Inside a hollow aluminium arm, a 35 mm square stepper turns a spindle through a coupling that forgives 0.5 mm of offset. Design the mount that holds the motor in line. From the spindle's axis, the arm's floor is 18.5 mm below and 2.5 thick, one wall is 21.5 mm to the side, and a removable cover's inner face is 21 mm to the other side; the ceiling is 34 above. The mount goes in from the cover's side and can be reached by screws through floor and cover. The motor has a 22 mm boss, M3 threads on a 26 mm square and 0.12 N m of peak torque, and weighs 130 g. Build rate: 300 arms a year.

Alignment matters more than strength here, since 0.12 N m and 130 g load the mount very little. I mill it from 6061 aluminium, 6 mm thick, so that M3 threads fit into its edges.

A 22.1 mm bore centres the motor by its boss, well within the coupling's 0.5 mm. Four 3.4 mm holes on the 26 mm square take the motor's screws.

The plate stands on the arm's floor with two M3 threads, 12 mm apart, in its lower edge. A third thread in the side edge meets the cover, so the plate cannot rock on the floor screws. It is 40 mm wide and reaches the cover's inner face, but stays 2.5 mm off the far wall, which lets it slide in. Its top, 18 mm above the axis, leaves 3.3 mm of metal above the motor's screw holes and room for leads above.

CAD program (OpenSCAD, mm):

```openscad
// Spin plate. Centres the motor by its boss; the Oldham coupling takes up 0.5 of offset to the spindle

$fn = 96;
eps = 0.5;

clear_3 = 3.4;
link_w = 48;
link_low = -21;
side_t = 3;
link_wall = 2.5;
spin_face = -43;
spin_plate_t = 6;
spin_pitch = 26;

m3 = 3;
m3_pitch = 0.5;

pilot = 22.1;
side_y = link_w / 2 - side_t;
spin_x = spin_face - spin_plate_t / 2;
spin_feet = [-6, 6];
plate_y = -19;
plate_low = link_low + link_wall;
plate_top = 18;
corner_r = 2;


// Extrudes a sketch along X from start to end. Its u and v are y, z.
module pad_x(start, end) {
    translate([start, 0, 0])
        rotate([90, 0, 90])
            linear_extrude(end - start)
                children();
}

module spin_outline() {
    hull() {
        translate([plate_y, plate_low])
            square([side_y - plate_y, plate_top - corner_r - plate_low]);
        for (y = [plate_y + corner_r, side_y - corner_r])
            translate([y, plate_top - corner_r])
                circle(corner_r);
    }
}

// An M3 hole going up from z = 0, with its thread and drill point.
module tapped(depth, through = false) {
    r = (m3 - m3_pitch) / 2;
    tap_depth = depth + (through ? 2 * m3_pitch : 0);
    deep = depth + (through ? 3.5 : 3) * m3_pitch;
    rotate_extrude()
        polygon([
            [0, -eps],
            [m3 / 2, -eps],
            [m3 / 2, tap_depth],
            [r, tap_depth],
            [r, deep],
            [0, deep + 0.6 * r]
        ]);
}


difference() {
    pad_x(spin_face - spin_plate_t, spin_face)
        spin_outline();

    pad_x(spin_face - spin_plate_t - eps, spin_face + eps) {
        circle(d = pilot);

        // NEMA 14
        for (a = [-1, 1], b = [-1, 1])
            translate([a * spin_pitch / 2, b * spin_pitch / 2])
                circle(d = clear_3);
    }

    // Feet
    for (y = spin_feet)
        translate([spin_x, y, plate_low])
            tapped(10, through = true);

    // Hatch tail
    translate([spin_x, side_y, 0])
        rotate([90, 0, 0])
            tapped(6);
}
```
